Housing for a small optical encoder, 2,000 a year. Depths count from its front face, mm. Two bearings, 15 x 24 x 5, lie from 1 to 6 and from 8.2 to 13.2. A wave washer, 23.6 across and 1.2 high when fitted, preloads them with 25 N from between. The body must locate on the front bearing. A glass disc, 39 across, spins from 15.6 to 16.6. A round board, 56 across, closes the back at 18, with four M2 screws on a 50 circle at 45°. A lamp shines rearward at 17.5 below the axis: can 4.7 across, 5.8 long with its lens, on a 5.4 rim. Its wires reach the board at 25 below. In front, a flat spring takes two M3 screws at radius 16, at 45° and 225°; its ring, 47 to 52 across, must flex freely. Screw heads, 5.6 across, stand at radius 32. It runs at about 115 °C.

The two bearings must share an axis, so the body is turned from 6061-T6 bar with both seats cut in one clamping. The seats are 24.01 mm: the outer rings slide, and the preload stays the same as the aluminium grows.

A lip 1 mm wide and 21 mm in bore stands between the bearings. The front ring rests on one side of it and the washer on the other, so the body is located without shims.

Behind the seats a 44 mm room clears the disc by 2.5 mm all round. The rim left outside it holds the M2 threads. The body is 56 mm across, which passes the screw heads at radius 32 by 1.2 mm. Its front steps down to a 38 mm nose, 1.5 mm high, so that only the nose touches the spring and the ring can move.

The lamp's rim seats 6 mm deep in a counterbore, over a 4.8 mm hole. A slot and a 3.5 mm hole lead its wires back to the board.

CAD program (CadQuery, mm):

```python
"""Encoder body."""

import math
import cadquery as cq

LEAD_IN = 0.5
LEAF_INNER_R = 16
LEAF_ANGLE = 45
ENCODER_D, ENCODER_L, NOSE_D, NOSE_L = 56, 18, 38, 1.5
SMALL_BEARING, SMALL_BEARINGS_START = (15, 24, 5), 1  # two 6802
LIP_D, LIP_L, LIP_AT = 21, 1, SMALL_BEARINGS_START + SMALL_BEARING[2]  # it stands between the outer rings, and so holds the body on the spindle both ways
SMALL_SEAT_D = SMALL_BEARING[1] + 0.01
DISC_ROOM_D, DISC_ROOM_FLOOR = 44, 14
TRACK_R = 17.5
LAMP_D, LAMP_SINK_D, LAMP_SEAT = 4.8, 6, 6
LAMP_WIRE_R = 25
LAMP_WIRE_D = 3.5
LAMP_SLOT_W, LAMP_SLOT_H = 4, 5
BOARD_PCD = 50


def polar(r, degrees):
    return r * math.cos(math.radians(degrees)), r * math.sin(math.radians(degrees))


def circle_of(r, count, start=0):
    return [polar(r, start + 360 * k / count) for k in range(count)]


LEAF_INNER = circle_of(LEAF_INNER_R, 2, LEAF_ANGLE)
BOARD_SCREWS = circle_of(BOARD_PCD / 2, 4, 45)


def half_section(points):
    """The section of a round piece from (diameter, z) corners, to be revolved about Z."""
    return cq.Workplane("XZ").polyline([(d / 2, z) for d, z in points]).close()


ENCODER_OUTSIDE = [(ENCODER_D - 0.6, -ENCODER_L), (ENCODER_D, 0.3 - ENCODER_L), (ENCODER_D, -NOSE_L), (NOSE_D, -NOSE_L), (NOSE_D, 0)]
ENCODER_BORE = [(DISC_ROOM_D, -ENCODER_L), (DISC_ROOM_D, -DISC_ROOM_FLOOR), (SMALL_SEAT_D + 2 * LEAD_IN, -DISC_ROOM_FLOOR),
                (SMALL_SEAT_D, LEAD_IN - DISC_ROOM_FLOOR), (SMALL_SEAT_D, -LIP_AT - LIP_L), (LIP_D, -LIP_AT - LIP_L), (LIP_D, -LIP_AT)]
ENCODER_FRONT_BORE = [(SMALL_SEAT_D + 2 * LEAD_IN, 0), (SMALL_SEAT_D, -LEAD_IN), (SMALL_SEAT_D, -LIP_AT)]
LEAF_THREAD_DEPTH, BOARD_THREAD_DEPTH = 6.5, 5.2

body = (
    half_section([*ENCODER_OUTSIDE, *ENCODER_FRONT_BORE, *ENCODER_BORE[::-1]])
    .revolve(360, (0, 0, 0), (0, 1, 0))
    .copyWorkplane(cq.Workplane("XY"))
    .pushPoints([(0, -TRACK_R)]).circle(LAMP_D / 2).cutBlind(-DISC_ROOM_FLOOR)
    .pushPoints([(0, -TRACK_R)]).circle(LAMP_SINK_D / 2).cutBlind(-LAMP_SEAT)
    .pushPoints([(0, -LAMP_WIRE_R)]).circle(LAMP_WIRE_D / 2).cutBlind(-ENCODER_L)
    .pushPoints([(0, -(TRACK_R + LAMP_WIRE_R) / 2)])
    .slot2D(LAMP_WIRE_R - TRACK_R + LAMP_SLOT_W, LAMP_SLOT_W, 90).cutBlind(-LAMP_SLOT_H)
    .pushPoints(LEAF_INNER).circle(3 / 2).cutBlind(-LEAF_THREAD_DEPTH)
    .copyWorkplane(cq.Workplane("XY", origin=(0, 0, -ENCODER_L)))
    .pushPoints(BOARD_SCREWS).circle(2 / 2).cutBlind(BOARD_THREAD_DEPTH)
)

result = body
```
